A friction brake in the pivot of a hand exerciser needs the body of its electromagnet. The body lies in a printed pocket 17.2 mm across and 11 mm deep, with its working face flush with the mouth, where a steel disc of 17 mm, with a 5.4 mm hole in its middle, is pulled against it with about 87 N. It must hold a ring coil of 14.4 mm outside, 10 mm inside and 7.3 mm height, and over that a friction ring of 14.5 by 9.9 by 1.5 mm, flush with the face. Two coil leads of 0.6 mm leave sideways into a slot in the ring. The pivot's pin, with 4.2 mm of M3 thread that ends 5 mm inside the face, screws into its centre, clamps a spacer 5.1 mm across on the face within the disc's hole, and carries 90 N sideways, 6.2 mm outside the face. Forty are made each year.

Flux should go up the middle, through the disc and back round the outside, so the body is a pot: a core, a rim and a closed back, in one piece of mild steel. It is 17 mm in diameter and 11 mm long.

The window for coil and lining is 14.6 mm outside, 9.8 mm inside and 9 mm deep. That leaves 68 mm² in the drilled core, 57 mm² in the notched rim and 2 mm of back, or 62 mm² where it joins the core. A pull of 87 N needs about 1.13 T in the core, 1.36 T in the rim and 1.47 T at the core's face, where the disc's hole leaves 53 mm² of pole, which mild steel still carries.

A notch 2.4 mm wide through the rim lets the leads out. The M3 thread runs right through the core.

Both poles are faced and the core tapped in one chucking, so the disc meets them squarely. The window is milled on the bar's end before parting off, and the piece is blackened.

CAD program (FreeCAD, mm):

```python
"""Electromagnet. The brake's pot: its core and rim are the poles, and the coil's leads leave by the notch."""

import FreeCAD as App
import Part
from FreeCAD import Vector

PIN_THREAD = 3
MAGNET_D, MAGNET_L, MAGNET_WINDOW, MAGNET_NOTCH = 17, 11, (14.6, 9.8, 9), 2.4  # window: outside, inside, depth


def rod(d, start, end):
    return Part.makeCylinder(d / 2, abs(end - start), Vector(0, 0, min(start, end)))


def block(xs, ys, zs):
    size = [abs(b - a) for a, b in (xs, ys, zs)]
    return Part.makeBox(*size, Vector(min(xs), min(ys), min(zs)))


def around(width):
    return -width / 2, width / 2


outside, inside, depth = MAGNET_WINDOW
pot = rod(MAGNET_D, -MAGNET_L, 0)
pot = pot.cut(rod(PIN_THREAD, 0, -MAGNET_L))
pot = pot.cut(rod(outside, 0, -depth).cut(rod(inside, 0, -depth)))
pot = pot.cut(block(around(MAGNET_NOTCH), ((outside + inside) / 4, MAGNET_D), (0, -depth)))

result = pot.removeSplitter()
Part.show(result)
```
